- A finger turns this sleeve 55° to lock or free a spray pump's plunger. Datum: top of the tower it sits in; angles anticlockwise from the front, seen from above.
- Tower: polypropylene, 13.4 mm outside, 10.3 mm bore, floor at −10.2. Groove 10.8 mm across, from −1.85 to −2.4. Two stops, 15° wide and 2.6 high, at 117.5° and 297.5°. Click grooves to radius 5.3 at 0°, 55° and opposite.
- A 7.3 mm guide stands 3.5 mm high on the floor.
- Plunger: 7.6 mm leg; lugs at 90° and 270°, 3.4 mm wide but bevelled to 2.9 mm at the underside, out to 9.9 mm diameter, underside at 1.4.
- Open, with the finger piece at 0°, the lugs descend 4.6 mm. Locked, at 55°, they may move 0.5 mm at most under 110 N.
- The lugs may start up to 0.3 mm low.
- The frame behind leaves 12.9 mm diameter above the tower.
- 5 million a year; damp bathrooms.

Locked, the plunger's push must go straight into the tower, so a ledge inside the sleeve catches the lugs and the body rests on the tower's rim. The ledge's top is at 1.3, which leaves 0.1 mm of play. The lugs bear on roughly 5.6 mm² in all: 110 N / 5.6 = 20 MPa. Acetal takes that, slides well and springs back.

Two 3.8 mm keyways let the lugs down when the sleeve is open. Their edges are ramps 0.35 mm high, which lift a plunger that starts low.

The keyways also split the skirt, so its foot can spring in as it turns. The 10.74 mm barb sits only 2 mm below the body, where the skirt hardly bends, so the tower's mouth must stretch to let it snap in: by up to 0.2 / 5.2 = 4%, which polypropylene takes for one assembly. The catch is only about 0.2 mm a side, enough to retain the sleeve but not for a hard pull. Nibs on the skirt click into the grooves, and 70° slots round the 15° stops allow 55° of turn.

The tab is 1.6 mm thick and reaches 11.8 mm from the axis. A raised arrow shows the way to open.

CAD program (FreeCAD, mm):

```python
"""Lock sleeve."""

import math

import FreeCAD as App
import Part
from FreeCAD import Vector

PLAY = 0.2  # between moulded pieces that move
TOWER_R, TOWER_H = 6.7, 10.2
CATCH_R = 5.42
CATCH_H = 1.5
GUIDE_H = 3.5
STOP_ARC = 15
STOP_H = 2.6
DETENT_AT = 4.25
DETENT_R = 1
LOCK_TURN = 55
SLEEVE_R, SLEEVE_BORE_R, SLEEVE_H = 6.25, 5.2, 11.8
TAB_REACH, TAB_T, TAB_H, TAB_FLARE = 11.8, 1.6, 6.8, 0.9
SLOT_W, LAND_ARC, LAND_DROP = 2.2, 66, 0.7
ARROW_X, ARROW_Z, ARROW_L, ARROW_HEAD, ARROW_H = 5.4, 6.6, 2.2, 0.6, 0.1
SKIRT_R, SKIRT_H, BARB_R, LEDGE_H, KEYWAY_W = 4.95, TOWER_H - PLAY, CATCH_R - 0.05, 1.3, 3.8
RAMP_L, RAMP_H = 0.6, 0.35
LEG_R = 3.8

ORIGIN, Z_AXIS = Vector(0, 0, 0), Vector(0, 0, 1)


def section(*points):
    """A closed outline in the XZ plane through (r, z) points."""
    corners = [Vector(r, 0, z) for r, z in points]
    return Part.Face(Part.makePolygon(corners + corners[:1]))


def both_ways(face, depth):
    """Extrude an XZ face to either side of its plane."""
    return face.translated(Vector(0, -depth, 0)).extrude(Vector(0, 2 * depth, 0))


def sector(inner_r, outer_r, z, height, middle, arc):
    """Part of a ring about z."""
    face = section((inner_r, z), (outer_r, z), (outer_r, z + height), (inner_r, z + height))
    return face.revolve(ORIGIN, Z_AXIS, arc).rotated(ORIGIN, Z_AXIS, middle - arc / 2)


bore_r, barb_z = LEG_R + PLAY, -CATCH_H - 0.5

tab = both_ways(
    section((SLEEVE_BORE_R + 0.1, 0), (TOWER_R, 0), (TAB_REACH, -TAB_FLARE), (TAB_REACH, TAB_H + TAB_FLARE), (SLEEVE_R, TAB_H),
            (SLEEVE_BORE_R + 0.1, TAB_H)),
    TAB_T / 2,
)
tab = tab.makeFillet(0.4, [e for e in tab.Edges if e.CenterOfMass.x > TAB_REACH - 0.01])

# detent nibs on the split skirt
nib = Part.makeCylinder(DETENT_R, GUIDE_H, Vector(-DETENT_AT, 0, -SKIRT_H)).cut(
    Part.makeCylinder(DETENT_AT, GUIDE_H, Vector(0, 0, -SKIRT_H))
)
nibs = [nib, nib.rotated(ORIGIN, Z_AXIS, 180)]

# the arrow that points the way to open
head_r = ARROW_HEAD / 2
head_w = head_r * math.sqrt(3)
shaft = Part.makeBox(ARROW_L, TOWER_R, ARROW_HEAD / 3, Vector(ARROW_X - ARROW_L, 0, ARROW_Z - ARROW_HEAD / 6))
head = section(
    (ARROW_X + head_r, ARROW_Z), (ARROW_X - head_r / 2, ARROW_Z + head_w / 2), (ARROW_X - head_r / 2, ARROW_Z - head_w / 2)
).extrude(Vector(0, TOWER_R, 0))
arrow = shaft.fuse(head).common(
    Part.makeCylinder(SLEEVE_R + ARROW_H, SLEEVE_H).cut(Part.makeCylinder(SLEEVE_R - 0.3, SLEEVE_H))
)

# the skirt's seam lies in a keyway, the rim's behind the tab
skirt = section(
    (bore_r + 0.12, -SKIRT_H), (SKIRT_R, -SKIRT_H), (SKIRT_R, barb_z - 1.8), (BARB_R, barb_z - 0.3), (BARB_R, barb_z),
    (SKIRT_R, barb_z + 0.1), (SKIRT_R, LEDGE_H), (bore_r, LEDGE_H),
).revolve(ORIGIN, Z_AXIS, 360).rotated(ORIGIN, Z_AXIS, 90)
rim = section(
    (SKIRT_R, 0), (SLEEVE_R, 0), (SLEEVE_R - 0.05, SLEEVE_H - 0.5), (SLEEVE_R - 0.3, SLEEVE_H),
    (SLEEVE_BORE_R + 0.05, SLEEVE_H), (SLEEVE_BORE_R - 0.07, LEDGE_H), (SKIRT_R, LEDGE_H),
).revolve(ORIGIN, Z_AXIS, 360)
sleeve = rim.multiFuse([skirt, tab, arrow] + nibs)

# keyways that pass the lugs when open
sleeve = sleeve.cut(Part.makeBox(KEYWAY_W, 2 * SLEEVE_R, SKIRT_H, Vector(-KEYWAY_W / 2, -SLEEVE_R, -SKIRT_H)))

# through the ledge they end in ramps, which lift the lugs as the lock shuts
keyway = both_ways(
    section(
        (-KEYWAY_W / 2, 0), (KEYWAY_W / 2, 0), (KEYWAY_W / 2, LEDGE_H - RAMP_H), (KEYWAY_W / 2 + RAMP_L, LEDGE_H),
        (-KEYWAY_W / 2 - RAMP_L, LEDGE_H), (-KEYWAY_W / 2, LEDGE_H - RAMP_H),
    ),
    SLEEVE_R,
)
sleeve = sleeve.cut(keyway.common(Part.makeCylinder(SLEEVE_BORE_R - 0.07, LEDGE_H)))

for side in (0, 180):
    sleeve = sleeve.cut(sector(LEG_R, TOWER_R, -TOWER_H, STOP_H + PLAY, side + 90, LOCK_TURN + STOP_ARC))
    sleeve = sleeve.cut(sector(LEG_R, TOWER_R, SLEEVE_H - LAND_DROP, LAND_DROP, side + LAND_ARC / 2, LAND_ARC))

# slots in the rim, each rounded off toward the low land
outline = [
    Vector(0, y, z)
    for y, z in [(SLOT_W / 2 - 0.1, TAB_H), (SLOT_W / 2, SLEEVE_H - LAND_DROP), (SLOT_W, SLEEVE_H - LAND_DROP),
                 (SLOT_W, SLEEVE_H), (-SLOT_W / 2, SLEEVE_H), (0.1 - SLOT_W / 2, TAB_H)]
]
slot = Part.Face(Part.makePolygon(outline + outline[:1])).extrude(Vector(SLEEVE_R, 0, 0))
corner = Vector(SLEEVE_R / 2, SLOT_W / 2, SLEEVE_H - LAND_DROP)
slot = slot.makeFillet(0.9, [min(slot.Edges, key=lambda e: e.CenterOfMass.distanceToPoint(corner))])
for side in (0, 180):
    sleeve = sleeve.cut(slot.rotated(ORIGIN, Z_AXIS, side))

result = sleeve.removeSplitter()
Part.show(result)
```
